- Closes the rear of a robot's base and carries its sockets and backup cells.
- Datum: a point on the base's flat, upright rear face. The face extends 67 mm to each side and below, and 70 mm above. Seal gap 0.8 mm.
- Battery holder, centred 22 mm up: body 109 x 57 mm, reaching 18 mm in from the cover's outer face. Four M3 screws at ±35, ±32.5 mm from its centre go into the cover; two more at 0, ±32.5 mm pass through it.
- Power socket, centred 37 mm down: opening 52 x 35 mm, four M4 screws at ±35, ±16 mm.
- M10 air fitting 50 mm right and 35 mm down; M4 earth screw 50 mm left and 35 mm down.
- Cables need 10 mm between the holder and the base's face.
- Washed down, IP67. Plugs are pulled by hand.
- 3,000 a year.

The cover is a dish with many threads in a thin outer wall. At 3,000 a year I die-cast it in A380, then face the rim and drill and tap it.

It is 132 mm square, which leaves at least 1 mm of the base's face all round. A height of 30 mm plus the 0.8 mm seal leaves 12.8 mm behind the battery holder for cables.

The wall is 2.5 mm, too thin for an M4 or M10 thread, so bosses thicken it to 6 mm at each hole. The two windows open outward with 3 degrees of draft, and a bar of about 12 mm remains between them. The sides lean 3 degrees for release.

Four M4 screws hold the cover at its corners. Their heads sit in notches on 6 mm of metal, so short screws serve although the cover is deep.

CAD program (CadQuery, mm):

```python
"""Connector cover, drawn lying on its rim.

As fitted, y is up, z points straight out from the base's rear face, and x is to the right as seen from outside.
The origin lies 0.8 mm, the seal gap, out from the datum on that face.
"""

import math
import cadquery as cq


def four(x, y, v=0):
    return [(x, v + y), (-x, v + y), (-x, v - y), (x, v - y)]


POCKET_DRAFT, COVER_DRAFT = 2, 3
CLEAR = {3: 3.4, 4: 4.5}
HEAD = {4: 7}  # ISO 4762
SIZE, CORNER, HEIGHT, BEVEL = 132, 14, 30, 4
SCREW, WALL, SEAT, SLOPE = 4, 2.5, 6, 3
RIM_SPOT = 58
PANEL_BOSS = 6
BATTERY_V = 22
BATTERY_WINDOW = (110, 58)
BATTERY_SPOTS = four(35, 32.5, BATTERY_V)
HOLDER_SPOTS = [(0, BATTERY_V + 32.5), (0, BATTERY_V - 32.5)]
SOCKET_V = -37
SOCKET_WINDOW = (52, 35)
SOCKET_SPOTS = four(35, 16, SOCKET_V)
SOCKET_SCREW = 4
AIR_INLET, EARTH_STUD = (50, -35), (-50, -35)
PANEL_HOLES = (
    (BATTERY_SPOTS, 3),
    (HOLDER_SPOTS, CLEAR[3]),
    (SOCKET_SPOTS, SOCKET_SCREW),
    ([AIR_INLET], 10),
    ([EARTH_STUD], 4),
)


def oblong(width, height, r):
    return cq.Sketch().rect(width, height).vertices().fillet(r)


def dome(wall, bottom):
    """The outside of a cover, or with wall its inside."""
    inset = wall + bottom * math.tan(math.radians(SLOPE))
    side = SIZE - 2 * inset
    return (
        cq.Workplane("XY", origin=(0, 0, bottom))
        .placeSketch(oblong(side, side, CORNER - inset))
        .extrude(HEIGHT - wall - bottom, taper=SLOPE)
        .faces(">Z").edges().chamfer(BEVEL - 0.6 * wall)
        .edges().filter(lambda e: e.BoundingBox().zlen < 0.01 and e.Center().z > 0)
        .fillet(BEVEL * 0.7 - wall * 0.6)
    )


def rim_lug(r, z0, z1):
    """A tongue round a rim screw, running out past the edge along x and widening upwards."""
    reach, far = 12, r + 1
    nx = -1 / reach
    ny = math.sqrt(1 - nx**2)
    return (
        cq.Workplane("XY", origin=(0, 0, z0))
        .moveTo(r * nx, r * ny)
        .threePointArc((-r, 0), (r * nx, -r * ny))
        .lineTo(reach + far * nx, -far * ny)
        .threePointArc((reach + far, 0), (reach + far * nx, far * ny))
        .close()
        .extrude(z1 - z0, taper=-POCKET_DRAFT)
    )


def at_rim_screws(body):
    return cq.Workplane("XY").polarArray(RIM_SPOT * math.sqrt(2), 45, 360, 4).eachpoint(body)


# The outer body, with its screw notches and windows
notch = HEAD[SCREW] / 2 + 0.7
pocket = rim_lug(notch, SEAT, HEIGHT + 1).faces("<Z").edges().fillet(0.6)
outer = dome(0, 0).cut(at_rim_screws(pocket))
for v, size in ((BATTERY_V, BATTERY_WINDOW), (SOCKET_V, SOCKET_WINDOW)):
    window = (
        cq.Workplane("XY", origin=(0, v, HEIGHT - PANEL_BOSS - 0.5))
        .placeSketch(oblong(*size, 4))
        .extrude(PANEL_BOSS + 1.5, taper=-COVER_DRAFT)
    )
    outer = outer.cut(window)

# The room inside it, less the screw pillars and bosses
room = dome(WALL, -2).cut(at_rim_screws(rim_lug(notch + WALL - 0.5, -3, HEIGHT)))
for points, d in PANEL_HOLES:
    bosses = (
        cq.Workplane("XY", origin=(0, 0, HEIGHT - PANEL_BOSS))
        .pushPoints(points)
        .circle((d + 4) / 2)
        .extrude(PANEL_BOSS - 1, taper=-10)
    )
    room = room.cut(bosses)

result = outer.cut(room)
panel_top = cq.Workplane("XY", origin=(0, 0, HEIGHT))
for points, d in ((four(RIM_SPOT, RIM_SPOT), CLEAR[SCREW]), *PANEL_HOLES):
    result = result.copyWorkplane(panel_top).pushPoints(points).hole(d)
```
